- A 38 mm stainless ball tilts in a bronze seat and carries a propeller shaft. This part keeps the ball from rolling about the seat's axis, and leaves it free to tilt.
- Datum: the ball's centre, outward along the part. The ball has a blind hole, 4.5 mm across, from 16 to 19 mm.
- The seat's inner face is at 19.03 mm. A slot 3.05 mm wide runs through it, in line with the seat's axis.
- As the ball tilts, the slot's direction turns by up to 26° either way, seen along the hole.
- Load: about 60 N across the slot, 20 mm from the centre; 310 N if a shaft bearing binds.
- It lies in grease, away from water.
- One to a thruster, 20 a year. It must not be able to fall out.

The slot turns against the ball, so a fixed peg would touch it on a line only. I make the key swivel: a round foot in the hole, and a flat tongue that follows the slot.

The foot is 4.47 mm across and turns freely in the 4.5 mm hole. The tongue is 3 mm wide and 4.4 long, milled on the end of the turned piece. Its straight flanks are 1.4 mm long and stand 2.2 mm deep in the slot. So 60 N presses on 3 mm² with 20 MPa, which greased bronze bears. In shear, 310 N on about 11 mm² is only 28 MPa.

The foot ends at 18.8 mm, 0.2 below the ball's surface. The seat covers the shoulders left beside the tongue, so the key is shut in and needs no fastening.

Since it always lies in grease, plain C45 is enough.

The part in FreeCAD (millimetres):

```python
"""Roll key. Its tongue lies along X. The seat covers its shoulders, and so keeps it in the ball."""

import FreeCAD as App
import Part
from FreeCAD import Vector

roll_key_d, tongue_w, roll_key_foot, roll_key_shoulder, roll_key_top = 4.5, 3, 16, 18.8, 21.2  # from the ball's centre
edge = 0.3


def tongue_section():
    r = tongue_w / 2
    x = (roll_key_d - 0.1) / 2 - r
    z = roll_key_shoulder
    outline = [
        Part.LineSegment(Vector(-x, -r, z), Vector(x, -r, z)),
        Part.Arc(Vector(x, -r, z), Vector(x + r, 0, z), Vector(x, r, z)),
        Part.LineSegment(Vector(x, r, z), Vector(-x, r, z)),
        Part.Arc(Vector(-x, r, z), Vector(-x - r, 0, z), Vector(-x, -r, z)),
    ]
    return Part.Face(Part.Wire([c.toShape() for c in outline]))


r = (roll_key_d - 0.03) / 2
foot = Part.makeCone(r - edge, r, edge, Vector(0, 0, roll_key_foot))
shaft = Part.makeCylinder(r, roll_key_shoulder - roll_key_foot - edge, Vector(0, 0, roll_key_foot + edge))
tongue = tongue_section().extrude(Vector(0, 0, roll_key_top - roll_key_shoulder))
key = shaft.multiFuse([foot, tongue]).removeSplitter()

result = key
Part.show(result)
```
